Heat has to cross an insulated wall, from a finned sink inside a chilled chamber to two thermoelectric modules outside. The sink's flat base, 78.6 wide and 100 high, lies 12 mm from the modules' cold faces. The modules are 40 mm square, one above the other, 44 apart about the sink's centre. Clamp screws pass at ±34.5 and 22 above and below that centre, and press the stack with 2,400 N. About 22.5 W flows, and every degree lost on the way costs cooling power. A thermistor on an M3 ring lug, 7 across, and a flat thermal cut-out, 20 x 7.5 x 4 mm, must both sense this part from its left side. Foam fills the space round it, where damp may condense. One goes into each of 300 products a year.

The part is a plain heat bridge, so a sawn length of 6061-T6 flat bar serves, faced on both sides for thermal contact.

It measures 44.45 x 88 x 12 mm. The modules together cover 40 x 84 mm, so it overlaps them by about 2 mm all round, enough for assembly errors. More width would only displace foam. The clamp screws pass about 11 mm outside it and need no holes.

Over the modules' 3,200 mm² the drop is 22.5 W x 0.012 m / (167 W/m K x 0.0032 m²) = 0.5 K, so copper would gain little. The clamping pressure is 0.75 MPa, which the block hardly notices.

Its 12 mm edge is wide enough for the 7.5 mm cut-out to be bonded on flat. The thermistor's M3 thread, 6 mm deep, enters the same left edge 8 mm below the centre and leaves the upper part free for the cut-out.

The part in OpenSCAD (millimetres):

```openscad
// Cold block, drawn lying on the face that meets the modules, with the origin at that face's centre.
// In the product y points up and z toward the finned sink, so SENSOR_Z is measured along y here.

$fn = 96;

PITCHES = [[2.5, 0.45], [3, 0.5], [4, 0.7]];
BLOCK_W = 44.45;
BLOCK_H = 88;
BLOCK_T = 12;
SENSOR_Z = -8;
SENSOR_THREAD = 6;
eps = 0.01;

module drilled(d, depth) {
    translate([0, 0, -depth])
        cylinder(d = d, h = depth + eps);
}

// Blind threads, drilled three pitches deeper.
module tapped(d, depth) {
    pitch = lookup(d, PITCHES);
    drilled(d, depth);
    drilled(d - pitch, depth + 3 * pitch);
}

difference() {
    translate([-BLOCK_W / 2, -BLOCK_H / 2, 0])
        cube([BLOCK_W, BLOCK_H, BLOCK_T]);
    translate([-BLOCK_W / 2, SENSOR_Z, BLOCK_T / 2])
        rotate([0, -90, 0])
            tapped(3, SENSOR_THREAD);
}
```
